- Yearly number: 3,000.
- The pin lets a lifting eye fold on a fork, up to 90 degrees each way.
- Fork: two ears with 8 mm bores, either side of a 10.5 mm slot. Their outer faces slope; at the bore's lower edge they are 41 mm apart.
- Eye: a tongue 10 mm wide with an 8 mm bore, central.
- One ear has a 4 mm hole square to the pin's axis, 16 mm from the middle, for securing it.
- Load: 7.85 kN in a straight lift.
- Nothing may stand out of the ears to catch a sling. Outdoors, greased.

Two sections carry the load: 3,925/47.8 = 82 MPa in shear on a 7.8 mm pin. Side pulls add prying, so it is 42CrMo4, hardened and tempered.

It is 41 mm long, which brings its ends level with the ears at the bore's lower edge and leaves nothing standing out.

A 4 mm cross hole, 16 mm from the middle, takes a spring pin through the ear. It lies well away from the loaded sections at the slot. Once the pin is in, its cross hole is out of sight and can be turned out of line, so one end has a screwdriver slot, 2 mm wide and 1.5 mm deep, to turn it until the holes meet.

The pin is turned, slotted and cross drilled.

CAD program (OpenSCAD, mm):

```openscad
// Hinge pin.

$fn = 96;

CHAMFER = 0.5;
QUENCH_PLAY = 0.2;  // in a hardened bore that is not ground
HINGE_D = 8;
HINGE_L = 41;
DRIVER_W = 2;  // a screwdriver turns the hinge pin to its spring pin
DRIVER_DEPTH = 1.5;
KEEPER_X = -16;
FORK_PIN = [4, 18, 0.8];

eps = 0.01;

module keeper_hole() {
    translate([0, 0, KEEPER_X])
        rotate([0, 90, 0])
            cylinder(h = 2 * HINGE_D, d = FORK_PIN[0], center = true);
}

module driver_slot() {
    translate([-HINGE_D / 2, -DRIVER_W / 2, HINGE_L / 2 - DRIVER_DEPTH])
        cube([HINGE_D, DRIVER_W, DRIVER_DEPTH + eps]);
}

module chamfered_cylinder(h, r, c) {
    rotate_extrude()
        polygon([
            [0, -h / 2],
            [r - c, -h / 2],
            [r, -h / 2 + c],
            [r, h / 2 - c],
            [r - c, h / 2],
            [0, h / 2]
        ]);
}

module pin() {
    difference() {
        chamfered_cylinder(HINGE_L, (HINGE_D - QUENCH_PLAY) / 2, CHAMFER);
        keeper_hole();
        driver_slot();
    }
}

pin();
```
